- Keeps grease in, and wash water out of, the gear room in a robot's wrist, between housing and cover.
- Datum: the bend axis; x runs toward the tool. The part is symmetrical about x.
- Both faces are milled flat. The cover's rim runs round circles of radius 62 at x = 0, 38 at (−165, ±22) and 14 at (−206, ±37).
- The cover's hollow: radius 42 at x = 0, narrowing to 26 at −171.5.
- The housing's face ends at radius 61.2 round x = 0. Its rooms: radius 53 at x = 0, 50.5 at −85.5, 23 at −151.5.
- M4 screws at (47, ±32), (−30, ±51), (−135, ±47), (−205, ±38).
- The gears' tooth faces are 3 mm below the housing's face; shaft screws reach up into the cover.
- 0 to 45 °C, 400 a year.

Grease calls for nitrile, and two stiff flat faces suit a plain 1 mm sheet, which the screws press to about 0.8. It is laser-cut, so the long outline needs no die.

The outside follows the cover's rim, 282 × 124 mm, and eight 4.5 mm holes locate it. The opening runs from 44 mm radius at the bend axis to 40 at x = −165. That clears the shaft screws and stays just outside the cover's hollow at the large end.

The housing's room is wider than this opening, so the inner edge hangs free there by up to 9 mm. It stays 3 mm off the teeth. The seal itself is the band between the housing's rooms and its outer edge, 8.2 mm wide at the bend axis, where the last 0.8 mm of rubber stands out past the housing. Its weak points are the two screws at (47, ±32), where only 1.6 mm of rubber lies between hole and room.

CAD program (CadQuery, mm):

```python
"""Gear cover gasket."""

import math
import cadquery as cq

GASKET = 1
CLEARANCE = 4.5  # M4
RIGHT_FACE = -85

RIGHT_SCREWS = [(x, s * z) for s in (1, -1) for x, z in [(47, 32), (-30, 51), (-135, 47), (-205, 38)]]


def seat():
    """The sketch plane (x, z) on the right face, looking out of the metal."""
    return cq.Workplane("XZ", origin=(0, RIGHT_FACE, 0))


def belt(circles):
    """The outline that a belt takes round circles (u, v, r), listed anticlockwise."""
    runs = []
    for (u0, v0, r0), (u1, v1, r1) in zip(circles, circles[1:] + circles[:1]):
        angle = math.atan2(v1 - v0, u1 - u0) - math.acos((r0 - r1) / math.hypot(u1 - u0, v1 - v0))
        c, s = math.cos(angle), math.sin(angle)
        runs.append(((u0 + r0 * c, v0 + r0 * s), (u1 + r1 * c, v1 + r1 * s)))
    sketch = seat().moveTo(*runs[0][0])
    for (_, end), (following, _) in zip(runs, runs[1:] + runs[:1]):
        sketch = sketch.lineTo(*end).tangentArcPoint(following, relative=False)
    return sketch.close()


RIGHT_COVER_PLAN = [(0, 0, 62), (-165, 22, 38), (-206, 37, 14), (-206, -37, 14), (-165, -22, 38)]
outline = belt(RIGHT_COVER_PLAN).extrude(GASKET)
opening = belt([(0, 0, 44), (-165, 0, 40)]).extrude(GASKET)
screws = seat().pushPoints(RIGHT_SCREWS).circle(CLEARANCE / 2).extrude(GASKET)

result = outline.cut(opening).cut(screws)
```
